A thin ABS cover, 3 mm thick, has to be screwed down to a steel floor plate without visible fixings on its outside. Four small anchors inside it, 1600 a year in all, each receive one M4 x 10 screw from below through the 4 mm plate. From the screw's axis at the plate's top face, the cover's inner wall is 15.7 mm away and leans inward by 3° as it rises. The wall is flat for at least 10 mm to either side. The cover comes off for service many times, and someone may pull on it with 300 N close to one anchor.

The cover is ABS, so an ABS block can be solvent-bonded to it and needs no hole in the visible wall. A length of 20 mm square bar is sawn off with one end bevelled by 3°, so that it lies flat against the leaning wall. No mould is needed.

The bonded face is about 20 x 20 mm. If one block takes the whole 300 N, the joint sees 0.75 MPa in shear. The block reaches 10 mm past the screw's axis on the inner side and 15.7 mm to the wall, so an upward pull also tips it. If the joint alone resists this, 300 N x 15.7 mm = 4.7 N m puts 3.5 MPa of tension on its edge, which a sound, fully cured solvent joint in ABS bears. If the thin wall gives and the block tips on its inner edge, the screw pulls on its insert with 300 x 25.7 / 10 = 770 N. Around an insert 5 mm across and 8 mm long that is 6 MPa in shear, where ABS bears about 20 MPa.

Repeated removal would wear out a thread cut in ABS, so a 5 mm hole, 10 mm deep, takes an M4 insert 8 mm long. The screw reaches 6 mm into it. With 7.5 mm of plastic on the thinnest sides, the hot insert can be pressed in without bulging the block.

The part in CadQuery (millimetres):

```python
"""Head block. Bonded to the shell's side wall, which leans by its draft."""

import math
import cadquery as cq

SHELL_WALL = 3
DRAFT = 3
HEAD_X = 187
HEAD_FOOT = 1835
HEAD_FLOOR, HEAD_FLOOR_T = HEAD_FOOT + 2, 4
HEAD_BLOCK = 20
HEAD_BLOCK_X = 168


def tan(degrees):
    return math.tan(math.radians(degrees))


def blind(d, depth):
    """Holes that end in the point of a 118 degree drill."""
    return (
        cq.Workplane("XZ")
        .polyline([(0, 0), (d / 2, 0), (d / 2, depth), (0, depth + 0.3 * d)])
        .close()
        .revolve(360, (0, 0, 0), (0, 1, 0))
    )


wall = HEAD_X - SHELL_WALL - (HEAD_FLOOR + HEAD_FLOOR_T - HEAD_FOOT) * tan(DRAFT) - HEAD_BLOCK_X
lug = (
    cq.Workplane("XZ")
    .polyline([(-HEAD_BLOCK / 2, 0), (wall, 0), (wall - HEAD_BLOCK * tan(DRAFT), HEAD_BLOCK), (-HEAD_BLOCK / 2, HEAD_BLOCK)])
    .close()
    .extrude(HEAD_BLOCK / 2, both=True)
    .cut(blind(5, 10))
)

result = lug
```
